- Job: join the like poles of six 18650 cells at one end of a battery's series string and pass their whole current to a protection board.
- Datum: the middle of the group, on the cells' end faces. Cells stand at ±10 mm across and at -30, -10 and +10 mm up, each 18.4 mm in diameter.
- The board stands on edge, its near face 24 mm up, and is soldered.
- Insulating ribs, 4 mm wide and 2.7 mm high, stand 20 mm to each side of the datum; an insulating film lies across their tops. Touching the next group's link would short cells.
- Current: 12 A, with a 15 A fuse.
- Vibration from road driving.
- Two per battery, 200 a year.

The joint to a cell can's end is a spot weld, which wants thin sheet with some resistance. I take 0.3 mm DC01 steel, laser-cut and nickel-plated against rust and for soldering.

The body is 34 mm wide and covers all six poles, from 37 mm below the datum to 17 mm above. It stays 1 mm off each rib, so it can't drift to its neighbour. A tab 24 mm wide runs on to 28 mm up, past the board's near face, where it is soldered.

Steel conducts poorly, so I check the tab, which carries everything: 24 x 0.3 = 7.2 mm² over 11 mm is about 0.2 milliohm, or 0.03 W at 12 A. Rounded corners keep it from cutting the film.

The model, in CadQuery:

```python
"""End link."""

import cadquery as cq

CELL_PITCH = 20
CELL_ROWS = (-30, -10, 10)
LINK_T = 0.3
BMS_Y = 24

groups = 1

half = groups * CELL_PITCH - 3
y0 = CELL_ROWS[0] - 7
y1 = CELL_ROWS[-1] + 7
tab_y0 = CELL_ROWS[-1]
tab_y1 = BMS_Y + 4

tab = (
    cq.Workplane("XY")
    .center(0, (tab_y0 + tab_y1) / 2)
    .rect(2 * 12 / groups, tab_y1 - tab_y0)
    .extrude(LINK_T)
    .edges("|Z and >Y")
    .fillet(1)
)

link = (
    cq.Workplane("XY")
    .center(0, (y0 + y1) / 2)
    .rect(2 * half, y1 - y0)
    .extrude(LINK_T)
    .edges("|Z")
    .fillet(3)
    .union(tab)
)

result = link
```
